Two heavy chains drive the lift shaft of a palletizer. A sheet guard covers them from the motor down, but leaves the lower sprocket open in front and on top. Design the cover that closes this end.

Datum: the shaft's axis, where it crosses the guard's outer face. "In" is toward the tower.

- The shaft is 50 mm thick and runs on outward to a bearing whose housing begins 7 mm outside the guard's face. The cover must come off without disturbing either.
- The chains reach 100 mm from the axis and lie between 26 and 114 mm in. The tower's face is 133 mm in.
- A beam's top lies 110 mm below the axis. The beam runs outward under the shaft and reaches 75 mm forward and rearward of it.
- From that height up the tower's side is open, but for a post from 114 mm rearward and a sheet that begins 91 mm forward and 50 mm above the axis.
- The guard offers two M5 nuts: 47 mm forward and 74 up, and 20 mm rearward and 78 up.
- The guard's lower wall slopes down from the rear at 46° and ends 72 mm rearward of the axis and 98 mm below it.
- No load but knocks and dust; 40 a year.

The shaft runs through the cover to an outer bearing, so a closed hole would mean pulling that bearing at every service. I cut a 60 mm slot from the rear edge instead, and the hood slides on from the front past the 50 mm shaft.

It is 2 mm S235 sheet, laser-cut and bent, which needs no tooling. The flat face lies on the guard and leaves 5 mm to the bearing housing. One wall folds in at the front, 120 mm from the axis, so its inner side clears the chains by 18 mm. A lid folds in above at 135 mm. Both reach 127 mm in from the hood's inner face, to 6 mm short of the plane of the tower's face. That alone stops no hand at the front wall, where the tower is open: one can reach round the wall's edge to the inner chain. So I ask the tower's designer for a 2 mm sheet on its face, in two halves that meet round the shaft, to close all that is open from the beam up to the lid and from 130 mm forward to the post. It leaves 4 mm to the hood's edges.

The lower edge ends 108 mm below the axis, 2 mm above the beam. But the front wall stands ahead of the beam, and alone would leave a gap 43 mm wide between them, through which a hand reaches the chains from below. So a 50 mm floor folds rearward from its lower edge and laps the beam by 5 mm. A notch at the end of its bend keeps the sheet from tearing. The floor ends 5 mm short of the flat face, and that slit lies over 30 mm from the chains, out of a fingertip's reach.

At the rear the guard's lower wall ends 12 mm above the beam and 22 mm from the chains, so a fingertip can reach them there too. I ask the guard's designer to run that wall on down its slope by 12 mm, which leaves a gap of 3 mm. Until the tower's sheet and this longer wall are in place, the chains can still be touched, and the drive must not run.

Two 5.5 mm holes take the M5 screws.

CAD program (CadQuery, mm):

```python
"""Sprocket hood. Covers the lower sprocket outside, in front, on top, and below in front of the beam. Toward the tower it relies on a sheet on the tower's face."""

import math
import cadquery as cq

TOWER_TUBE = (150, 150, 5)
CLEAR = {3: 3.4, 5: 5.5, 6: 6.6, 8: 9, 10: 11, 12: 13.5, 16: 17.5, 20: 22}  # ISO 273 medium
POST = TOWER_TUBE[0]
MID_Y = 975
REAR_Y = 1775
TIE_Z = 125
TIE_TOP = TIE_Z + POST / 2
PICKUP_BAY_Y = (MID_Y + REAR_Y) / 2
GUARD_T = 2
UCP210 = (50, 57.2, 206, 159, 60, 16, 21, 55, 63, 52, 8)
CHAIN_20B = (31.75, 19.05, 19.6, 41, 26, 17)
LOOP_Y = 49.5 * CHAIN_20B[0] / 2
RISER = 50
SHIM_T = 3
SHAFT_Z = TIE_TOP + RISER + SHIM_T + UCP210[1]
HOIST_CENTRES = 26.5 * CHAIN_20B[0]
HOIST_Z = SHAFT_Z + math.sqrt(HOIST_CENTRES**2 - (PICKUP_BAY_Y - LOOP_Y) ** 2)
HOIST_SLOPE = math.degrees(math.atan2(HOIST_Z - SHAFT_Z, PICKUP_BAY_Y - LOOP_Y))
HOIST_SKIRT_X = 1106
HOIST_GUARD_W = 120
HOOD_Z = (-108, 135)
HOOD_SCREWS = [(20, 85), (70, 40)]
HOIST_GUARD_X = 1231


def folded(workplane, t, r, start, corner, end):
    """Draws the section of a sheet of thickness t, bent square with the inside radius r. The points lie on its outside."""
    p = cq.Vector(*corner)
    u, v = (cq.Vector(*start) - p).normalized(), (cq.Vector(*end) - p).normalized()
    a, b = math.dist(start, corner), math.dist(end, corner)

    def at(along_u, along_v):
        q = p + u * along_u + v * along_v
        return q.x, q.y

    return (
        workplane.moveTo(*at(a, 0))
        .lineTo(*at(r + t, 0))
        .tangentArcPoint(at(0, r + t), relative=False)
        .lineTo(*at(0, b))
        .lineTo(*at(t, b))
        .lineTo(*at(t, r + t))
        .tangentArcPoint(at(r + t, t), relative=False)
        .lineTo(*at(a, t))
        .close()
    )


(z0, z1), w, t = HOOD_Z, HOIST_GUARD_W, GUARD_T
skirt = HOIST_SKIRT_X - HOIST_GUARD_X - t

walls = folded(
    cq.Workplane("XY", origin=(0, 0, z0)), t, 2, (skirt, -w), (t, -w), (t, POST / 2)
).extrude(z1 - 5 - z0)

# The floor replaces the front wall's lower edge and laps the beam by 5; a notch 2 wide is left to relieve its bend
notch = cq.Workplane("XY", origin=(skirt - 1, -w - 1, z0)).box(
    -3 - (skirt - 1), t + 2, 5, centered=False
)
floor = folded(
    cq.Workplane("YZ", origin=(skirt, 0, 0)), t, 2, (-w, z0 + 20), (-w, z0), (5 - POST / 2, z0)
).extrude(-5 - skirt)

top = folded(
    cq.Workplane("XZ", origin=(0, -40, 0)), t, 2, (t, z1 - 20), (t, z1), (skirt, z1)
).extrude(w - 5 - 40)

slot = cq.Workplane("YZ").center(POST / 2, 0).slot2D(POST + 60, 60).extrude(t)
screws = (
    cq.Workplane("YZ")
    .transformed(rotate=(0, 0, HOIST_SLOPE))
    .pushPoints(HOOD_SCREWS)
    .circle(CLEAR[5] / 2)
    .extrude(t)
)

result = walls.cut(notch).union(floor).union(top).cut(slot).cut(screws)
```
